A drone test bench has a tall, narrow frame. This part is the long horizontal member between its two ends, at top and bottom.

- It fits between two uprights, 30 mm square, whose inner faces are 1072 mm apart, and lies flush with them.
- A pivot plate is fixed to it by M6 screws 40 mm each side of mid-length.
- Covers and corner fittings also take M6 screws, on any of its four faces, at places the fitter settles on assembly.
- A 3 mm cable must run along it without standing out, because a ring turns close by.
- Worst load: 70 N at mid-length, in any direction across it.
- Dry indoor use, with vibration.
- 240 a year.

Fixings on four faces at places not known in advance rule out drilled tube. I take stock slotted profile in 6063-T6, 30 × 30 mm to match the uprights. Each face has an 8.2 mm slot for M6 hammer nuts, and a cable lies in a slot below the surface.

The load is light. Taken as simply supported, the rail sees 70 × 1072 / 4 = 18.8 N m. The section modulus is about 1,940 mm³, so the stress is about 10 MPa. The middle moves about 0.9 mm.

The part is therefore one saw cut at each end, square, 1072 mm apart. It has no holes, so top and bottom, front and rear use the same piece. It is anodised clear.

CAD program (OpenSCAD, mm):

```openscad
// Rail.

$fn = 96;

LENGTH = 1132;
PROFILE = 30;
PROFILE_R = 2;

// slot 8 of the 30 series, for M6 hammer nuts
SLOT_W = 8.2;
SLOT_LIP = 2.2;
SLOT_CAVITY = 16.8;
SLOT_SIDE = 5.2;
SLOT_FLOOR = 9;

// core hole and corner voids
CORE_D = 6.8;
VOID = 3.6;
VOID_AT = 11.5;

RAIL_L = LENGTH - 2 * PROFILE;
eps = 0.01;

module slot() {
    face = PROFILE / 2;
    cavity = SLOT_CAVITY / 2;
    half = [
        [SLOT_W / 2, face + eps],
        [SLOT_W / 2, face - SLOT_LIP],
        [cavity, face - SLOT_LIP],
        [cavity, face - SLOT_SIDE],
        [cavity - SLOT_FLOOR + SLOT_SIDE, face - SLOT_FLOOR]
    ];
    polygon(concat(
        [for (i = [len(half) - 1 : -1 : 0]) half[i]],
        [for (p = half) [-p[0], p[1]]]
    ));
}

module profile_section() {
    difference() {
        offset(r = PROFILE_R)
            square(PROFILE - 2 * PROFILE_R, center = true);
        for (a = [0 : 90 : 270])
            rotate(a) slot();
        circle(d = CORE_D);
        for (x = [-VOID_AT, VOID_AT], y = [-VOID_AT, VOID_AT])
            translate([x, y]) square(VOID, center = true);
    }
}

rotate([90, 0, 90])
    linear_extrude(height = RAIL_L, center = true)
        profile_section();
```
